This upright tube joins a camera gimbal's upper arm to its roll motor. One is needed a year.

Take the roll axis as zero, heights upward. The top end enters a 25.2 mm socket whose mouth is at 123 mm and whose floor is at 170 mm; M3 bolts cross the socket from side to side at 133 and 161 mm. Two saddles, 10 mm long and also bored 25.2 mm, hold the tube at +51 and −51 mm, each with an M3 bolt through its middle from front to back. The tube is bonded into the socket and both saddles. The roll motor sits in front.

Six leads come down inside. Four turn forward on the roll axis into the motor's 12 mm hollow shaft. The other two leave at the bottom. Printed bushes, bonded in, keep the leads off the metal's edges: one with an 11.8 mm plug on the roll axis, one with a 22.8 mm plug, 8 mm long, in the bottom end. Camera and fork bend the tube forward with 16 N m at rest and 48 N m in a hard landing. Outdoor use.

Sockets and saddles call for 25 mm outside; the leads want all the room inside. I take 7075-T6 tube with a 1 mm wall, sawn to 235 mm. It reaches from the socket's floor to 65 mm below the roll axis, 9 mm past the lower saddle.

Four 3.2 mm cross holes match the bolts. The socket's pair runs sideways, near the neutral axis of the bending. The saddles' pair has to run front to back, through the most stressed fibres. The upper one is the weak section: with about 361 mm³ left, 48 N m gives 133 MPa, which 7075 takes easily.

A 12 mm hole on the roll axis goes through the front wall only, for the four leads. The moment there is about half, so the larger hole doesn't govern. The bottom end stays open for the other two. Black anodising protects it outdoors.

CAD program (FreeCAD, mm):

```python
"""Drop tube, drawn lying down: x runs up the tube from its bottom end, the roll axis is at x = 65, and y points to the front."""

import FreeCAD as App
import Part
from FreeCAD import Vector

TUBE_D = 25
LIGHT_WALL = 1
M3_CLOSE = 3.2
GIMBAL_BORE = 12
GIMBAL_TOP_Z = 508
ROLL_Z = 325
ELBOW_STOP = 13
ELBOW_PINS = (22, 50)
ROLL_CLAMP = 51
X, Y, Z = Vector(1, 0, 0), Vector(0, 1, 0), Vector(0, 0, 1)


def bore(start, way, d, depth):
    """A round hole from start along way."""
    return Part.makeCylinder(d / 2, depth, start, way)


def elbow_pins(way, *ends):
    return [(abs(end + ELBOW_STOP - x), way, M3_CLOSE) for end in ends for x in ELBOW_PINS]


def saddle_pins(middle):
    return [(middle + x, Y, M3_CLOSE) for x in (-ROLL_CLAMP, ROLL_CLAMP)]


DROP_AXIS = ROLL_CLAMP + 14
DROP_L = GIMBAL_TOP_Z - ELBOW_STOP - ROLL_Z + DROP_AXIS
DROP_PINS = elbow_pins(Z, DROP_L) + saddle_pins(DROP_AXIS)
length = DROP_L
d = TUBE_D
wall = LIGHT_WALL
pins = DROP_PINS
lead_hole = DROP_AXIS

piece = Part.makeCylinder(d / 2, length, Vector(0, 0, 0), X)
piece = piece.cut(Part.makeCylinder(d / 2 - wall, length, Vector(0, 0, 0), X))
for x, way, hole_d in pins:
    piece = piece.cut(bore(X * x - way * d, way, hole_d, 2 * d))
piece = piece.cut(bore(Vector(lead_hole, 0, 0), Y, GIMBAL_BORE, d))  # cable way

result = piece
Part.show(result)
```
